Four supply cables enter a 440 V distribution block through this cover. x runs across from the block's left side, y up from its foot, z forward from its back.

- Four live steel clamps, each 13.4 mm wide, 26.6 mm high and 13.5 mm long, lean so that the cables leave upward and 35° forward.
- Their screw axes meet the copper's underside at y = 344.3, z = 33 (x = 12 and 28) and at y = 391.7, z = 14.9 (x = 9.5 and 25.5).
- Cores up to 35 mm² enter. A 4 mm hexagon key turns each M8 screw.
- A 12 mm test finger must touch no metal.
- The cover sits on a base 37 mm wide at z = 20, from y = 279 up to 408. Windows 4.8 mm wide, with their upper edge at z = 12.5, are at y = 295.5 and 401 on the left, 339 and 401 on the right. Its side walls are 1.2 mm thick and its floor is at z = 6. On the floor, a cross rib at y = 393, up to z = 9.5, backs the cover, and a groove 2.2 mm wide at x = 17.5 takes the upper partition's edge. Outside on the right, a fence from x = 37.2 rises to z = 24.
- A cable may pull with 190 N.
- Yearly need: 30,000. Flame-retardant, indoors.

The mouths, clamp rooms and partitions all follow the cables' line. The cover is therefore moulded in PA6-GF30 V0 and drawn along that line, and slides form the key holes, the sides and the room behind the top hooks.

Each mouth starts 14.5 mm wide and narrows to a throat of 8.5 mm. That passes a rigid stranded 35 mm² core and stops the finger. A ramp in the mouth's floor lifts the strands onto the copper. The key holes are 7 mm, enough for the key but too small for the M8 screw to fall out.

Neighbouring clamps are only 2.6 mm apart, so a 2.2 mm partition stands between them. Vents let heat out low in the side; those beside the clamps are blind, to keep the clearance.

Four hooks enter the base's windows. The top two are 12 mm wide at the tip against 10 mm for the others, because the upper cables' pull falls mainly on them. A slit frees them to bend, and its corner is rounded to 2 mm to limit the stress. But it leaves each a neck only 6 mm wide and 1 mm thick, whose middle lies 3 mm above the barb's. One cable pulls forward with 190 N × sin 35° = 109 N. If one hook takes it all, the neck sees 109/6 + 109 × 3/6 = 73 MPa. The base's wall also holds the barb 0.9 mm beside the neck's middle, which adds 109 × 0.9/1 = 98 MPa. Moist PA6-GF30 bears roughly 100 MPa, and even the nearer hook's share, 77% of the pull, makes 132 MPa. The hooks as drawn therefore miss the 190 N. The cover's sides, which reach down inside the base's walls below z = 20, must be glued to them with epoxy. They overlap by some 230 mm² on each side, so 190 N on one side alone is 0.8 MPa, where epoxy on nylon bears several. Glued covers must first hold 190 N at each upper clamp.

CAD program (CadQuery, mm):

```python
"""Head cover. A tunnel is a clamp's steel frame, the land is the copper in it, and the pad is the plate under its screw."""

import math
import cadquery as cq

LENGTH, WIDTH, FRONT = 408, 37, 53
DRAFT, WALL, RIB, PLAY = 0.6, 1.5, 1.2, 0.1
FLOOR = (4.5, 6)
BAR_T, BAR_Z = 3, (6, 18)  # 36 mm2 on edge
LINER_T = 0.8
DECK = BAR_Z[1] + LINER_T
SEAM = DECK + RIB
FOOT = 6
PITCH = 13
PHASE_WAYS = 21
MODULE = PHASE_WAYS * PITCH / 2
HEAD = FOOT + 2 * MODULE
HOOK_W, HOOK_T, HOOK_TIP, BARB_W, BARB, BARB_LAND = 10, 1, 9.7, 4, 0.7, 0.5
WINDOW_Z = (9, 12.5)
INSET = RIB + PLAY
COVER_HOOKS = (295.5, 401)
COVER_RIGHT_HOOKS, COVER_HOOK_W = (339, COVER_HOOKS[1]), (HOOK_W, 12)
TILT, RIDGE, RIDGE_R, TIER_STEP, BLEND_R = 35, (334.3, 74.2), 7, (28.5, -42), 6
POLE_PITCH, TIER_X, VENT_FACE = 16, (20, 17.5), 3
MOUTH_W, MOUTH_Z, ROOF = 14.5, (-41.5, -24), -9.2
THROAT_W, LEAD_IN = (8.65, 8.5), 1.6  # passes 35 mm2 and stops probe B of IEC 61032 short of the metal
THROAT_CORE_X, THROAT_CORE_Y, RAMP_CORE = (5.6, 6.8), -3.5, (-5.8, -39.6)
SCREW_Y, KEY_HOLE = -15.5, 7
POCKET_X, POCKET_Y = (0.6, 7.2), (-7.8, -1.5)
OVAL_W, OVAL_REACH, ETCH = 12.5, 22, 0.4
VENT_D, VENT_PITCH, VENT_START, VENT_MARGIN = 3, (5.2, 4.5), (285.5, 27.7), 4.5
PANEL = [(0, 365.5, 21), (VENT_FACE, 357, 36)]  # the sunk left side: x, and its upper back corner there
PANEL_LEAN = 16
VENTS_OPEN_TO, BLIND = 314, 0.7  # beside live metal the vents are blind
COVER_NOTCHES, COVER_NOTCH = (308, 328, 348), 5
PARTITION_T, PARTITION_END, CRADLE_END, NOSE_WALL, COVER_WALL = 2.2, -48, -24.3, 2.7, 2
BATTEN_W = 12.5
SHROUD_X, SHROUD_Y, SHROUD_TOP, SLIT, SLIT_R = (1.4, 2.6), (-8.2, -28), -20, 1, 2  # shuts the upper tunnels in under the seam
LAND_Z = -39.5
OPENING = 10
TUNNEL_FLOOR = 3
TUNNEL_TOP = 8.5
STOP_Z = BAR_T + 2 * PLAY
PAD = (10, 10, 2)
PAD_Z = BAR_T + OPENING
SCREW_Z = PAD_Z + PAD[2]
TUNNEL_H = SCREW_Z + PLAY  # the open pad stops in the top's corners
LOWER = cq.Location((0, *RIDGE), (1, 0, 0), TILT)
UPPER = LOWER * cq.Location((0, *TIER_STEP))
POLES = {name: tier * cq.Location((x + side * POLE_PITCH / 2, 0, 0)) for name, tier, x, side in
         [("N", UPPER, TIER_X[1], -1), ("L1", UPPER, TIER_X[1], 1), ("L2", LOWER, TIER_X[0], -1), ("L3", LOWER, TIER_X[0], 1)]}
CRADLE = LAND_Z - TUNNEL_FLOOR - 2 * PLAY


def about(middle, size):
    return middle - size / 2, middle + size / 2


def grown(span, by):
    return span[0] - by, span[1] + by


def on_tier(tier, y, z):
    """A tier's point in the side view."""
    return tuple((tier * cq.Location((0, y, z))).toTuple()[0][1:])


def at_depth(a, b, z):
    """The point at depth z on the side view's line from a to b."""
    return a[0] + (b[0] - a[0]) * (z - a[1]) / (b[1] - a[1]), z


def placed(body, *places):
    """The body, once at each place."""
    return cq.Workplane(obj=cq.Compound.makeCompound([body.val().moved(place) for place in places]))


def above(body, z):
    """What the body has above the height z."""
    return body.intersect(cq.Workplane("XY", origin=(0, 0, z)).rect(3 * LENGTH, 3 * LENGTH).extrude(LENGTH))


def prism(x, y, z, draft=0, along="z"):
    """A block over three spans; its draft narrows it from the start of one span (z, or y) to the end."""
    (start, end), across = (z, y) if along == "z" else (y, z)
    way = math.copysign(1, end - start)
    plane = (cq.Plane((sum(x) / 2, sum(y) / 2, start), (1, 0, 0), (0, -way, 0)) if along == "z"
             else cq.Plane((sum(x) / 2, start, sum(z) / 2), (1, 0, 0), (0, 0, way)))
    w, d, h = abs(x[1] - x[0]), abs(across[1] - across[0]), abs(end - start)
    lean = h * math.tan(math.radians(draft))
    wedge = cq.Solid.makeWedge(w, h, d, lean, lean, w - lean, d - lean, cq.Vector(-w / 2, 0, -d / 2))
    return cq.Workplane(obj=wedge.moved(plane.location))


def hook(width=HOOK_W, barb_width=BARB_W):
    """A leg that hangs from the seam, with its outer face at x = 0 and its barb toward -x."""
    catch = WINDOW_Z[1] - 2 * PLAY
    leg = (
        cq.Workplane("XZ")
        .polyline([(0, SEAM), (0, catch), (PLAY / 2, HOOK_TIP), (HOOK_T - PLAY, HOOK_TIP), (HOOK_T, SEAM)])
        .close()
        .extrude(width / 2, both=True)
    )
    barb = (
        cq.Workplane("XZ")
        .polyline([(PLAY, catch), (-BARB, catch), (-BARB, catch - BARB_LAND), (PLAY / 2, HOOK_TIP)])
        .close()
        .extrude(barb_width / 2, both=True)
    )
    return leg.union(barb)


def hook_places(left_x, left, right_x, right):
    return [*[cq.Location((left_x, y, 0)) for y in left], *[cq.Location((right_x, y, 0), (0, 0, 1), 180) for y in right]]


def mouths():
    """The sides close to the throat, and the floor is a ramp up to the land's face."""
    (back, front), rise = MOUTH_Z, LAND_Z + STOP_Z - MOUTH_Z[0]
    sections = [(0, MOUTH_W, MOUTH_Z), (-LEAD_IN, THROAT_W[0], (back - rise * LEAD_IN / ROOF, front - 1)), (ROOF, THROAT_W[1], (back + rise, LAND_Z + PAD_Z))]
    wires = [cq.Workplane("XZ", origin=(0, y, sum(span) / 2)).rect(width, span[1] - span[0]).val() for y, width, span in sections]
    return placed(cq.Workplane(obj=cq.Solid.makeLoft(wires, True)), *POLES.values())


def nose_openings():
    """At each pole: two pockets in the ridge, the key hole and the lower half of the oval."""
    pocket = prism(POCKET_X, POCKET_Y, (1, MOUTH_Z[1] + WALL), DRAFT)
    middle, bend = sum(POCKET_Y) / 2, OVAL_W / 2 - OVAL_REACH
    oval = (
        cq.Workplane("XY", origin=(0, 0, -ETCH / 2))
        .moveTo(-OVAL_W / 2, middle)
        .lineTo(-OVAL_W / 2, bend)
        .threePointArc((0, -OVAL_REACH), (OVAL_W / 2, bend))
        .lineTo(OVAL_W / 2, middle)
        .close()
        .extrude(1 + ETCH / 2)
    )
    key_hole = cq.Workplane("XY").center(0, SCREW_Y).circle(KEY_HOLE / 2).extrude(-NOSE_WALL)
    openings = pocket.union(pocket.translate((-sum(POCKET_X), 0, 0))).union(oval).union(key_hole)
    return placed(openings, *POLES.values())


def sunk_panel():
    wires = []
    for x, y, z in PANEL:
        corners = [(HEAD - 1, z), (y, z), (y + (RIDGE[1] - z) * math.tan(math.radians(PANEL_LEAN)), RIDGE[1]), (HEAD - 1, RIDGE[1])]
        wires.append(cq.Wire.makePolygon([cq.Vector(x, *corner) for corner in corners], close=True))
    return cq.Workplane(obj=cq.Solid.makeLoft(wires, True))


def vent_field():
    """The sunk left side of the head with its staggered vents, and the notches at the seam."""
    lattice = [(VENT_START[0] + (i - k % 2 / 2) * VENT_PITCH[0], VENT_START[1] + k * VENT_PITCH[1]) for i in range(16) for k in range(9)]
    seen = [(spot, on_tier(LOWER.inverse, *spot)) for spot in lattice]
    vents = [spot for spot, (y, z) in seen if y < (-VENT_MARGIN if z > MOUTH_Z[0] - VENT_D else 0) and (z < -VENT_MARGIN or spot[1] < FRONT - VENT_MARGIN)]
    panel = sunk_panel()
    field = (
        cq.Workplane("YZ")
        .pushPoints(vents)
        .circle(VENT_D / 2)
        .extrude(2 * VENT_FACE)
        .intersect(panel.translate((BLIND, 0, 0)))
        .union(panel)
        .union(cq.Workplane("YZ").pushPoints(vents).circle(VENT_D / 2).extrude(BLIND))
        .union(
            cq.Workplane("YZ")
            .pushPoints([spot for spot in vents if spot[0] < VENTS_OPEN_TO])
            .circle(VENT_D / 2)
            .extrude(VENT_FACE + COVER_WALL)
        )
    )
    for y in COVER_NOTCHES:
        field = field.union(prism((0, 1), about(y, COVER_NOTCH), (SEAM, SEAM + COVER_NOTCH)))
    return field


def head_rooms():
    """The rooms for the tunnels, open toward the back along the cables' line"""
    right, through, tunnel_top = WIDTH - COVER_WALL + PLAY, (ROOF, -100), LAND_Z + TUNNEL_H + TUNNEL_TOP + 3 * PLAY
    bevel = (  # the wall follows the panel's bevel
        cq.Workplane("XZ", origin=(0, HEAD, 0))
        .polyline([(INSET + HOOK_T, SEAM), (2 * VENT_FACE, SEAM), (2 * VENT_FACE, PANEL[1][2] + WALL)])
        .close()
        .extrude(HEAD - LENGTH)
    )
    nose, heel = on_tier(LOWER, ROOF, -COVER_WALL), on_tier(LOWER, CRADLE_END, CRADLE - NOSE_WALL)
    side = (
        cq.Workplane("YZ")
        .polyline([on_tier(LOWER, ROOF, CRADLE), nose, at_depth(nose, on_tier(LOWER, PARTITION_END, -WALL), FRONT - COVER_WALL), (HEAD, FRONT - COVER_WALL),
                   (HEAD, 0), (heel[0], 0), heel, on_tier(LOWER, CRADLE_END, CRADLE - 1.5 * PLAY)])
        .close()
        .extrude(WIDTH)
    )
    lower = placed(prism((2 * TIER_X[0] - right, right), through, (-60, 30), -DRAFT, "y"), LOWER).union(bevel).intersect(side)

    left, right = grown((0, WIDTH), -SHROUD_X[1])
    upper = (
        prism((left, right), through, (CRADLE, tunnel_top), -DRAFT, "y")
        .union(prism((VENT_FACE + WALL, right), through, (CRADLE, -NOSE_WALL), -DRAFT, "y"))
        .union(prism((right - 2 * WALL, right), (ROOF, THROAT_CORE_Y), (LAND_Z + BAR_T, MOUTH_Z[1]), DRAFT, "y"))
    )

    # even walls round the throats
    core = prism(about(0, 2 * THROAT_CORE_X[1]), (ROOF, RAMP_CORE[0]), (CRADLE, RAMP_CORE[1]), DRAFT, "y")
    for side in (-1, 1):
        core = core.union(prism([side * x for x in THROAT_CORE_X], (ROOF, THROAT_CORE_Y), (CRADLE, MOUTH_Z[1]), DRAFT, "y"))
    # the shroud's corners stay shut under the seam
    corner = prism(grown(about(0, 4 * COVER_WALL), RIB), (ROOF, 0), (CRADLE - WALL, LAND_Z + BAR_T), -DRAFT, "y")
    cores = placed(core, *POLES.values()).cut(placed(corner, UPPER, UPPER * cq.Location((WIDTH, 0, 0))))
    return [lower, placed(upper, UPPER).union(cores)]


def cover_hooks():
    """A slit parts the top hooks from the shroud, so that they can bend; its corner is round, as they carry the cables' pull."""
    hooks = cq.Workplane("XY")
    for left, right, width in zip(COVER_HOOKS, COVER_RIGHT_HOOKS, COVER_HOOK_W):
        hooks = hooks.union(placed(hook(width), *hook_places(INSET, [left], WIDTH - INSET, [right])))
    y, z = SHROUD_Y[0] + SLIT, CRADLE - WALL - SLIT
    slit = prism((0, WIDTH), (y - 2 * HOOK_W, y), (z, z + 2 * HOOK_W)).edges("|X").fillet(SLIT_R)
    return hooks.cut(placed(slit, UPPER))


upper_ridge, valley = on_tier(UPPER, 0, 0), on_tier(LOWER, 0, MOUTH_Z[0])
blend = at_depth(RIDGE, on_tier(LOWER, -TIER_STEP[0], MOUTH_Z[0] - TIER_STEP[1]), FRONT)
cover = (
    cq.Workplane("YZ")
    .polyline([(HEAD + PLAY, SEAM), at_depth(upper_ridge, on_tier(UPPER, 0, -1), SEAM), upper_ridge, valley, RIDGE, blend, (HEAD + PLAY, FRONT)])
    .close()
    .extrude(WIDTH)
)
for corner, radius in ((RIDGE, RIDGE_R), (upper_ridge, RIDGE_R), (blend, BLEND_R)):
    cover = cover.edges("|X").edges(cq.selectors.NearestToPointSelector((WIDTH / 2, *corner))).fillet(radius)

# cradle under the upper tunnels
cradle = prism(grown((0, WIDTH), -2 * COVER_WALL), (-ETCH, CRADLE_END), (CRADLE - WALL, MOUTH_Z[1]), DRAFT, "y")
cover = cover.union(placed(cradle, UPPER))
for end, back in ((CRADLE_END, CRADLE - WALL + 2 * PLAY), (SHROUD_Y[1], LAND_Z)):
    shroud = prism(grown((0, WIDTH), -SHROUD_X[0]), (SHROUD_Y[0], end), (back, SHROUD_TOP), DRAFT, "y")
    cover = cover.union(placed(shroud, UPPER))
for room in head_rooms():
    cover = cover.cut(room)

for tier, x, z, floor in ((LOWER, about(TIER_X[0], PARTITION_T), (CRADLE - COVER_WALL, -1), SEAM), (UPPER, about(TIER_X[1], PARTITION_T), (CRADLE - RIB, -1), FLOOR[1] + PLAY)):
    partition = prism(x, (ROOF, PARTITION_END), z, DRAFT, "y")
    cover = cover.union(above(placed(partition, tier), floor))

root_y, root_z = on_tier(LOWER.inverse, COVER_RIGHT_HOOKS[0] - HOOK_W / 2, SEAM)  # a batten carries this hook
batten = prism((WIDTH - INSET - HOOK_T, WIDTH - 1), (root_y - 1, TIER_STEP[0] + ROOF), (root_z - BATTEN_W, root_z + PLAY), -DRAFT, "y")
cover = cover.union(above(placed(batten, LOWER), SEAM)).union(cover_hooks())

etching = cq.Workplane("XZ").slot2D(2 * OVAL_REACH, OVAL_W, 90).extrude(ETCH)
cover = cover.cut(placed(etching, *POLES.values())).cut(mouths()).cut(nose_openings()).cut(vent_field())

result = cover
```
